The lid of a hydraulic tank, 560 × 370 mm, comes off for cleaning and carries the fittings on top. All positions are from its centre, x lengthwise. It closes on a gasket over a rim with sixteen M8 threads round a rectangle of 534 × 344 mm, evenly spaced with six to each long side and four to each short one, corners included. A cooler of 9.4 kg stands on feet 4 mm thick, with four M8 screws 240 × 190 mm apart about (-115, -35). A return filter with a 66 mm body hangs through the lid at (215, -35), held by two M8 screws 92 mm apart in y. A filler at (105, -35) and a level switch at (160, 105) both have M24 × 1.5 threads. Expect rain, spatter and shaking on tow; 20 a year.

Everything on top should come away with the lid, and no nuts should hang loose over the oil. The fittings therefore screw into the plate itself, and that sets the thickness: 8 mm gives an M8 screw one diameter of thread and the M24 × 1.5 fittings five turns. It also keeps the plate stiff between rim screws, which are 107 and 115 mm apart, so the gasket is pressed evenly.

I choose mild steel S235, laser cut, with six M8 and two M24 threads tapped in a jig. The sixteen rim holes are 9 mm, to take up the scatter of a welded rim. The filter's opening is 67 mm, half a millimetre clear all round.

The outline matches the tank at 560 × 370 mm, with 3 mm corners. The threads pass right through, so they need sealant. So do the sixteen rim screws: the rim's threads open into the tank, inside its wall, and rain would run down the 9 mm holes and along them into the oil.

The part in FreeCAD (millimetres):

```python
"""Tank lid. M8 for cooler and filter, M24 x 1.5 for the filler and the level switch."""

import FreeCAD as App
import Part
from FreeCAD import Vector

TANK = (560, 370, 308)
TANK_AT = (710, 235)
TANK_LID_T = 8
TANK_RIM = (26, 8)
LID_PITCHES = (5, 3)
COOLER_AT = (595, 200)
COOLER_BOLTS = [(a * 120, b * 95) for a in (1, -1) for b in (1, -1)]
FILLER_AT, FILTER_AT, SWITCH_AT, FILTER_BOLTS = (815, 200), (925, 200), (870, 340), ((0, 46), (0, -46))  # the level switch
CLEAR = {3: 3.4, 4: 4.5, 5: 5.5, 6: 6.6, 8: 9, 10: 11, 12: 13.5, 14: 15.5, 16: 17.5}


def circles(places, d):
    """Holes through the lid."""
    return [Part.makeCylinder(d / 2, TANK_LID_T + 2, Vector(x, y, -1)) for x, y in places]


RIM_LINE = [side - TANK_RIM[0] for side in TANK[:2]]
LID_BOLTS = [(RIM_LINE[0] * (i / LID_PITCHES[0] - 0.5), RIM_LINE[1] * (k / LID_PITCHES[1] - 0.5))
             for i in range(LID_PITCHES[0] + 1) for k in range(LID_PITCHES[1] + 1) if i % LID_PITCHES[0] == 0 or k % LID_PITCHES[1] == 0]


def on_lid(at, places=((0, 0),)):
    return [(at[0] + x - TANK_AT[0], at[1] + y - TANK_AT[1]) for x, y in places]


LID_TAPS = on_lid(COOLER_AT, COOLER_BOLTS) + on_lid(FILTER_AT, FILTER_BOLTS)
size = (TANK[0], TANK[1], TANK_LID_T)
radius = 3
holes = [(LID_BOLTS, CLEAR[8]), (LID_TAPS, 8), (on_lid(FILTER_AT), 67), (on_lid(FILLER_AT) + on_lid(SWITCH_AT), 24)]

plate = Part.makeBox(*size, Vector(-size[0] / 2, -size[1] / 2, 0))
plate = plate.makeFillet(radius, [e for e in plate.Edges if e.BoundBox.ZLength > size[2] / 2])
plate = plate.cut([hole for places, d in holes for hole in circles(places, d)])

result = plate
Part.show(result)
```
